- Closes the underside of a 40 mm piezo scanner around its moving tool platform, and stops the platform when it is pulled down by hand.
- Datum: the platform's outer corner, x and y along its edges. The platform covers 23.5 × 22.5 mm and moves up to 0.2 mm each way before other stops catch it sideways.
- The scanner's body runs from 0.5 to 40 mm in x and y. The seat is 3.5 mm above the platform's lowest face, and the cover must stay above that face.
- M1.6 threads, 4.5 mm deep, at (37.7, 2.8), (37.7, 37.7) and (2.8, 37.7). Stock screws have flat heads of 2.4 mm and are 5 mm long.
- M3 screws with 5.5 mm heads pass through at (12.5, 36) and (36, 25.5).
- The moving core stands 0.2 mm behind the seat.
- Clean room; 100 a year.

What is left around the platform is an L, 39.5 mm on its long sides. The inner edges stay 0.5 mm from the platform. That is more than its 0.2 mm of free movement, so the cover never touches it sideways.

At 1.5 mm thick it lies 2 mm above the platform's lowest face, clear of the work. It also has to hold the core when someone pulls on the tool, and the three screws stand at the three corners that the body offers.

The countersinks are 2.9 mm wide for 2.4 mm heads, which therefore lie below the surface. About 0.95 mm of sheet stays beneath the cones. Two 6.5 mm holes let the M3 heads and their key through, so the scanner can be taken off with its cover on.

It is milled from 5052 sheet, tumbled and black anodised. The only inner corner has a 0.5 mm radius.

CAD program (CadQuery, mm):

```python
"""Scanner cover. x and y run from the platform's outer corner; z = 0 is the cover's outer face, 2 mm above the platform's lowest face, and z points to the seat."""

import cadquery as cq

cube = 40
tool_size = (23.5, 22.5, 22.5)
cover_gap = 0.5
small_hole = 1.8
small_sink = 2.9
scanner_inset = 0.5
scanner_cover_t = 1.5
scanner_holes = [(12.5, 36), (36, 25.5)]
scanner_bore = 6.5
scanner_cover_screws = [(37.7, 2.8), (37.7, 37.7), (2.8, 37.7)]

corner = (tool_size[0] + cover_gap, tool_size[1] + cover_gap)

cover = (
    cq.Workplane("XY")
    .polyline(
        [
            (corner[0], scanner_inset),
            (cube, scanner_inset),
            (cube, cube),
            (scanner_inset, cube),
            (scanner_inset, corner[1]),
            corner,
        ]
    )
    .close()
    .extrude(scanner_cover_t)
    .edges(cq.selectors.NearestToPointSelector((*corner, scanner_cover_t / 2)))
    .fillet(cover_gap)
)
cover = (
    cover.faces(">Z")
    .workplane(origin=(0, 0, 0))
    .pushPoints(scanner_holes)
    .hole(scanner_bore)
)
# seen from the outer face, y is reversed
cover = (
    cover.faces("<Z")
    .workplane(origin=(0, 0, 0))
    .pushPoints([(x, -y) for x, y in scanner_cover_screws])
    .cskHole(small_hole, small_sink, 90)
)

result = cover
```
